We need 150 bodies a year for the upright axis of a Cartesian robot; each is 311 mm long, travels with a 5 kg tool on its lower end plate, and sees up to 60 N m about an axis square to its guide rail when the robot stops hard. Measured from the underside, the centreline and the motor end, the 15 mm wide rail sits 6 mm up on the centreline, is 264 mm long with its middle at 176 mm, and has seven M3 screws at 40 mm pitch; its 32 mm wide blocks pass 10 mm up. The 80 mm wide end plates take M4 screws at ±31 mm, 5.5 mm up, and ±34.5 mm, 24.75 mm up, with 3 mm dowels at ±23.5 mm, 5.5 mm up; covers rest 29 mm up on M3 screws at ±34.5 mm, 20 mm from each end, sensors fix anywhere along the side with M3 nuts 5.6 mm wide, and a 10 mm grease nozzle enters one side at 165 mm, 15 mm up.

The section is constant and the sensors need slots along its whole length, so I extrude it in 6063-T6, saw it, and mill only the ends, the rail seat and its shoulders.

The M3 rail screws reach 4.5 mm, one and a half diameters, into the 6 mm seat. A shoulder 2.5 mm high sets the rail straight and takes the side load toward it. The opposite one stands 0.3 mm clear, so the rail can't jam between them. Side load away from the first shoulder is held by friction under the screws: at 1 N m each clamps with about 1.7 kN, and with a friction of 0.15 the seven resist about 120 N m, twice the 60 N m. Both shoulders end 8.5 mm up, under the blocks.

The floor is 3 mm thick beside the rail and rises to 9 mm toward the walls, which closes metal round the lower M4 threads and the dowels. The walls are 6 mm thick and widen to 9.5 mm at the top for the cover screws and upper end screws.

Each side has two T-slots with 3.4 mm mouths, 6 mm wide inside: one for the sensors' nuts and one that can hide a lead. A 13 mm hole lets the grease nozzle through. It cuts the upper slot of its side right through and the lower one to half its height, so a sensor's nut has no hold there. The three sensors, at 88, 214 and 264 mm from the motor end, stand clear of it. One wanted at the hole must go on the other side, whose slots are whole, and the flag that trips it must move there too.

The model, in CadQuery:

```python
"""Z base."""

import cadquery as cq

PITCH = {3: 0.5, 4: 0.7}  # ISO 261 coarse
RUN_OUT = 3  # pitches of drilled hole under a blind thread
DIE_R = 0.5  # corners of extrusions
OUTER_R = 1

# miniature guide 15
RAIL_W, RAIL_PITCH, RAIL_SCREW = 15, 40, 3
GREASE_PORT_Z = 9  # above the rail seat
PORT_D = 13  # holes for a grease gun's 10 mm push-on nozzle or a key

SEAM = 29  # between base and side cover
WALL = 6
LEDGE_W, LEDGE_H = 9.5, 8.5  # head of the wall
LEDGE_HOLE = 5.5  # screws in the ledge, from the outside
TRAY_SLOT, SENSOR_SLOT = 8.5, 17.5  # heights of the T-slots
SLOT_MOUTH, SLOT_LIP, SLOT_WIDTH, SLOT_DEPTH = 3.4, 1.5, 6, 4.5  # for M3 slot nuts
SHOULDER_W = 2.5
SHOULDER_H = 2.5
SHOULDER_PLAY = 0.3
END_SCREW_Z, END_DOWEL = 5.5, 3

LENGTH, WIDTH = 311, 80
COVER_SCREWS = [20, 291]
RAIL_L, RAIL_AT = 264, -176
SEAT, FLOOR, RIB = 6, 3, 20
END_SCREW, END_DOWEL_Y = 31, 23.5
PORT_AT = -165
CORNER_RIB_H = 9
BOTH = (-1, 1)


def base_section():
    """Floor, rail land, and walls with two T-slots."""
    out = WIDTH / 2
    land = RAIL_W / 2 + SHOULDER_W
    half = [(out, 0)]
    for z in (TRAY_SLOT, SENSOR_SLOT):
        lower = [
            (out, -SLOT_MOUTH / 2),
            (out - SLOT_LIP, -SLOT_MOUTH / 2),
            (out - SLOT_LIP, -SLOT_WIDTH / 2),
            (out - SLOT_DEPTH, -SLOT_WIDTH / 2),
        ]
        half += [(y, z + dz) for y, dz in lower] + [(y, z - dz) for y, dz in reversed(lower)]
    half += [
        (out, SEAM),
        (out - LEDGE_W, SEAM),
        (out - LEDGE_W, SEAM - LEDGE_H),
        (out - WALL, SEAM - LEDGE_H - 1),
        (out - WALL, CORNER_RIB_H),
        (RIB, CORNER_RIB_H),
        (RIB, FLOOR),
        (land, FLOOR),
        (land, SEAT + SHOULDER_H),
    ]
    outline = half + [(-y, z) for y, z in reversed(half)]
    corners = "(<X or >X) and (<Y or >Y)"
    return (
        cq.Sketch()
        .polygon(outline + outline[:1])
        .vertices(f"not ({corners})")
        .fillet(DIE_R)
        .reset()
        .vertices(corners)
        .fillet(OUTER_R)
        .reset()
    )


def tap(body, workplane, spots, d, depth):
    """Blind threads, each with its drilled hole running on below."""
    return (
        body.copyWorkplane(workplane)
        .pushPoints(spots)
        .cboreHole(d - PITCH[d], d, depth, depth + RUN_OUT * PITCH[d])
    )


base = cq.Workplane("YZ").placeSketch(base_section()).extrude(-LENGTH)

# rail seat: the first shoulder sets its rail straight; the other stands clear
base = base.cut(
    cq.Workplane("XY")
    .box(LENGTH, RAIL_W + SHOULDER_PLAY, SHOULDER_H, centered=False)
    .translate((-LENGTH, -RAIL_W / 2 - SHOULDER_PLAY, SEAT))
)

# rail screws
count = int((RAIL_L - 14) // RAIL_PITCH) + 1
base = (
    base.copyWorkplane(cq.Workplane("XY", origin=(RAIL_AT, 0, SEAT)))
    .rarray(RAIL_PITCH, 1, count, 1)
    .hole(RAIL_SCREW)
)

# side cover screws
cover_spots = [(-x, s * (WIDTH / 2 - LEDGE_HOLE)) for s in BOTH for x in COVER_SCREWS]
base = tap(base, cq.Workplane("XY", origin=(0, 0, SEAM)), cover_spots, 3, 5)

# grease port
base = base.cut(
    cq.Workplane("XZ", origin=(PORT_AT, WIDTH / 2, SEAT + GREASE_PORT_Z))
    .circle(PORT_D / 2)
    .extrude(LEDGE_W + 0.5)
)

# end plate screws and dowels, drive end and idle end
end_screws = [(END_SCREW, END_SCREW_Z), (WIDTH / 2 - LEDGE_HOLE, SEAM - LEDGE_H / 2)]
for x, way in ((0, 1), (-LENGTH, -1)):
    end = cq.Workplane(cq.Plane(origin=(x, 0, 0), xDir=(0, way, 0), normal=(way, 0, 0)))
    base = tap(base, end, [(s * y, z) for s in BOTH for y, z in end_screws], 4, 10)
    base = (
        base.copyWorkplane(end)
        .pushPoints([(s * END_DOWEL_Y, END_SCREW_Z) for s in BOTH])
        .hole(END_DOWEL, 6)
    )

result = base
```
